Design the left side of a toy buggy's roll cage. It carries the body panels. Datum: floor, midway between the axles; x rearward, y outward, z up.
- Tub: side at y 37, with two 7 mm round pads out to y 37.2; 2.6 mm screws in them at x ±14, z 81.5.
- Side panel: inner face y 41.2; 1.7 mm screws at x/z −38.1/96.2, −32.2/75.4, 32.7/72.4, 40.7/96.3.
- Roof: underside z 118.2; 1.7 mm screw at x 18.3, y 31.
- Bonnet: underside 1.8 mm above the line x/z −75/93.5 to −38.5/97; 1.7 mm screws 2.2 and 32.6 mm along it, at y 23.4 and 36.
- Cross members: 1.5 mm glued pegs, 2.2 mm long, from end faces at (−21.7, 32.4, 116.4), (42.5, 27.7, 110.9), (76, 20.6, 96.5) and (76, 20.6, 85); a pegless fifth butts at (−38.5, 36.5, 97).
- The right side meets it at y 0.

Rolled over, the 7 N car may rest on any bar. 100,000 a year.

Many small fixings on one open frame call for a single moulding, here in ABS. Main rails are 3.4 mm round and most braces 3 mm, with a ball at each node to blend the bars.

The longest rail runs 55 mm from the roof to the tail. With 7 N at its middle it sees 7 x 55 / 4 = 96 N mm, or about 25 MPa as a plain bar. A stub thickens it where a cross member's peg enters.

A 1.6 mm skirt lies on the tub's two pads and takes their screws. Bosses of 3.8 mm bring the side panel's screws out to y 41.2, and drafted lugs reach from the rails to the roof and bonnet screws. Pilots are 1.35 mm for the 1.7 mm screws. Peg holes are 1.55 mm and 2.5 mm deep, which leaves room for glue. Half bars at the nose and the roof's rear reach the centre plane, where they meet the other side's. They aren't joined there, so 7 N on the free end of the roof's would give 7 x 35 / 3.5 = 70 MPa, and ABS yields at about 40. The roof and bonnet lie over these bars and must take the load. The roof is 0.8 mm aluminium and is loaded here at its rear edge, so only some 20 mm of its width counts. It sags 7 x 62^3 / (48 x 70000 x 0.853) = 0.58 mm between its rear screws. The bars' ends lie 0.46 mm below it, so it bends them by about 0.12 mm, which costs them only 3 x 2300 x 1.65 x 0.12 / 35^2 = 1.1 MPa. Without its panels the cage doesn't bear the car on these bars.

CAD program (CadQuery, mm):

```python
"""Left cage side."""

import math
import cadquery as cq

DRAFT = 0.6  # degrees, on moulded walls
SIDES = (-1, 1)
PILOT_S = 1.35
CLEAR_L = 2.9
SIDE_SCREW_X, SIDE_SCREW_Z, SIDE_FACE = 14, 81.5, 37.2
BAR_D, BRACE_D, PEG_D, PEG_L = 3.4, 3, 1.5, 2.2
NODE = {
    "nose": (-75, 24.5, 93.5), "cowl": (-38.5, 39.4, 97), "roof front": (-21.7, 35.3, 116.4), "roof rear": (20.2, 35.3, 116.4),
    "tail bend": (73, 24.2, 103.3), "tail top": (76, 23.5, 100), "tail belt": (76, 23.5, 96.5), "tail low": (76, 23.5, 89.5),
    "tail foot": (76, 23.5, 85), "pillar foot": (16.4, 39.4, 97.3), "belt end": (42.5, 39.4, 97.5), "rear low": (38.6, 38.9, 85.6),
    "chin": (-69.5, 26.8, 88.8), "knee": (-55, 32.7, 88.8), "shin": (-48.5, 36.2, 81), "front low": (-35, 38.9, 80.5),
    "sill front": (-32.5, 38.9, 73), "sill rear": (33, 38.9, 70.5),
}
SKIRT = [(-33.2, 73), (-29.7, 57.5), (28.2, 57.5), (33.5, 70.5), (37, 85), (-35, 85)]
SKIRT_T = 1.6
PANEL_Y = 41.2
SIDE_PANEL_SCREWS = [(-38.1, 96.2), (-32.2, 75.4), (32.7, 72.4), (40.7, 96.3)]
ROOF_Z = 118.2
ROOF_SCREW = (18.3, 31)
BONNET_SLOPE = math.degrees(math.atan2(NODE["cowl"][2] - NODE["nose"][2], NODE["cowl"][0] - NODE["nose"][0]))
BONNET = cq.Location((NODE["nose"][0], 0, NODE["nose"][2]), (0, 1, 0), -BONNET_SLOPE) * cq.Location((0, 0, BAR_D / 2 + 0.1))
BONNET_SCREWS = [(2.2, 23.4), (32.6, 36)]
CARRIER_X = 42.5


def rod(start, end, d, draft=0):
    """A round bar or hole. With draft it narrows toward its end."""
    start = cq.Vector(*start)
    run = cq.Vector(*end) - start
    if draft:
        less = run.Length * math.tan(math.radians(draft))
        return cq.Solid.makeCone(d / 2, d / 2 - less, run.Length, start, run)
    return cq.Solid.makeCylinder(d / 2, run.Length, start, run)


def ball(at, d):
    return cq.Workplane("XY").sphere(d / 2).rotate((0, 0, 0), (0, 0, 1), 37).translate(at)


RAILS = [("nose", "cowl", "roof front", "roof rear", "tail bend", "tail top", "tail foot"), ("cowl", "pillar foot", "belt end", "tail belt"), ("pillar foot", "roof rear")]
BRACES = [("nose", "chin", "knee", "shin", "front low"), ("rear low", "tail low"), ("cowl", "front low", "sill front", "sill rear", "rear low", "belt end")]


def between(a, b, x):
    """The point at that x on the bar between two nodes."""
    p, q = cq.Vector(*NODE[a]), cq.Vector(*NODE[b])
    return (p + (q - p) * ((x - p.x) / (q.x - p.x))).toTuple()


STRUT = (between("nose", "cowl", -58.7), between("chin", "knee", -57.5))
CARRIER_TOP = between("roof rear", "tail bend", CARRIER_X)
PEGS = [between("nose", "cowl", NODE["cowl"][0] + 0.01), NODE["roof front"], CARRIER_TOP, NODE["tail belt"], NODE["tail foot"]]
PEG_FACE = 2.9  # from a rail's middle to the face that a cross member butts on
CAGE_LUGS = [*[(BONNET, x, y, 3) for x, y in BONNET_SCREWS], (cq.Location((0, 0, ROOF_Z)), *ROOF_SCREW, 5.2)]  # for the panels' screws, and their reach to the rail
LUG_DEEP, PANEL_BOSS = 5.6, 4.7


def make_cage_side(side):
    """Drawn as the right side, with y outward; side -1 mirrors it to the left, where outward is -y. The two sides' half bars meet in the middle."""
    bars = [(NODE[a], NODE[b], d) for runs, d in ((RAILS, BAR_D), (BRACES, BRACE_D)) for run in runs for a, b in zip(run, run[1:])]
    cage = cq.Workplane("XY")
    for name, at in NODE.items():
        cage = cage.union(ball(at, BAR_D + 0.16 if any(name in run for run in RAILS) or name.startswith("tail") else BRACE_D + 0.16))
    for a, b, d in [*bars, (*STRUT, BRACE_D - 0.3)]:
        cage = cage.union(rod(a, b, d))
    skirt = (
        cq.Workplane("XZ", origin=(0, SIDE_FACE, 0))
        .polyline(SKIRT).close()
        .extrude(-SKIRT_T)
        .edges("|Y").fillet(2)
    )
    cage = cage.union(skirt)
    for x, y, z in (NODE["nose"], NODE["roof rear"]):
        cage = cage.union(rod((x, y, z), (x, 0, z), BAR_D - 0.1, 0.5))
    for x, z in SIDE_PANEL_SCREWS:
        cage = cage.union(rod((x, PANEL_Y - PANEL_BOSS, z), (x, PANEL_Y, z), 3.8))
    cage = cage.union(ball(CARRIER_TOP, BAR_D + 0.2))
    for x, y, z in PEGS:
        cage = cage.union(rod((x, y, z), (x, y - PEG_FACE, z), BAR_D + 0.1))
    for at, x, y, reach in CAGE_LUGS:
        lug = (
            cq.Workplane("XZ", origin=(x, y + reach, -LUG_DEEP / 2))
            .rect(3.6, LUG_DEEP)
            .extrude(reach + 1.8, taper=DRAFT)
        )
        cage = cage.union(cq.Workplane(obj=lug.val().moved(at)))

    for at, x, y, _ in CAGE_LUGS:
        cage = cage.cut(rod((x, y, 1), (x, y, 0.8 - LUG_DEEP), PILOT_S).moved(at))
    for x, z in SIDE_PANEL_SCREWS:
        cage = cage.cut(rod((x, PANEL_Y, z), (x, PANEL_Y - PANEL_BOSS, z), PILOT_S))
    for x, y, z in PEGS[1:]:
        cage = cage.cut(rod((x, y - PEG_FACE, z), (x, y - PEG_FACE + PEG_L + 0.3, z), PEG_D + 0.05))
    for way in SIDES:
        cage = cage.cut(rod((way * SIDE_SCREW_X, SIDE_FACE, SIDE_SCREW_Z), (way * SIDE_SCREW_X, PANEL_Y, SIDE_SCREW_Z), CLEAR_L))
    if side < 0:
        cage = cage.mirror("XZ")
    return cage


result = make_cage_side(-1)
```
